Two identical bars hold the outer legs of a folding garden table apart and keep the frame square. That makes 3,000 a year.

Measured from the middle of the bar, the legs' inside faces are at ±200 mm. Each has a mortise 30 x 12 mm with round ends, 19 mm deep. A 6 mm peg crosses each mortise through its 12 mm dimension, 9 mm in from the leg's face. The legs are 35 mm wide or more where the bars meet them, and the mortise's long side runs along the leg.

The lower bar is where people rest a foot. Allow 500 N at the middle, straight down, with the bar's broad side at 52° to the floor. Sideways pushes on the table rack the same joints. Expect rain, and no paint or oil.

A foot in the middle bends the bar with at most 500 x 400 / 4 = 50 N·m. It leans at 52°, so it bends about both axes. Teak of 40 x 26 mm then sees about 13 MPa, which is low.

The section also gives the joint its shoulders: 5 mm at the ends of the tenon and 7 mm at its sides. They bear on the leg and resist racking. The 26 mm side fits across a leg 35 mm wide.

The tenons are 29.8 x 11.8 mm with round edges, for 0.2 mm of play in a routed mortise. At 18 mm long they leave 1 mm for glue at the bottom. A 6 mm hole through each takes the peg, so the joint does not rest on glue alone.

The bar is sawn from moulded stock with its edges eased to 3 mm, then tenoned and drilled. Both ends are alike, so it cannot be fitted the wrong way round.

The model, in CadQuery:

```python
"""Outer rail. A stretcher or upper rail along z, with a round-edged, pegged tenon at each end."""

import cadquery as cq

FIT = 0.2  # play of a tenon in its mortise
EASE = 3
OUTER_SPAN = 400  # between the outer legs
RAIL_W, RAIL_T = 40, 26
TENON_W = 30
TENON_T = 12
TENON_L = 18
PEG_D = 6
span = OUTER_SPAN

rail = cq.Workplane("XY").box(RAIL_W, RAIL_T, span).edges("|Z").fillet(EASE)

tenons = (
    cq.Workplane("XY")
    .slot2D(TENON_W - FIT, TENON_T - FIT)
    .extrude(span / 2 + TENON_L, both=True)
)

pegs = (
    cq.Workplane("XZ")
    .pushPoints([(0, -(span + TENON_L) / 2), (0, (span + TENON_L) / 2)])
    .circle(PEG_D / 2)
    .extrude(RAIL_T, both=True)
)

result = rail.union(tenons).cut(pegs)
```
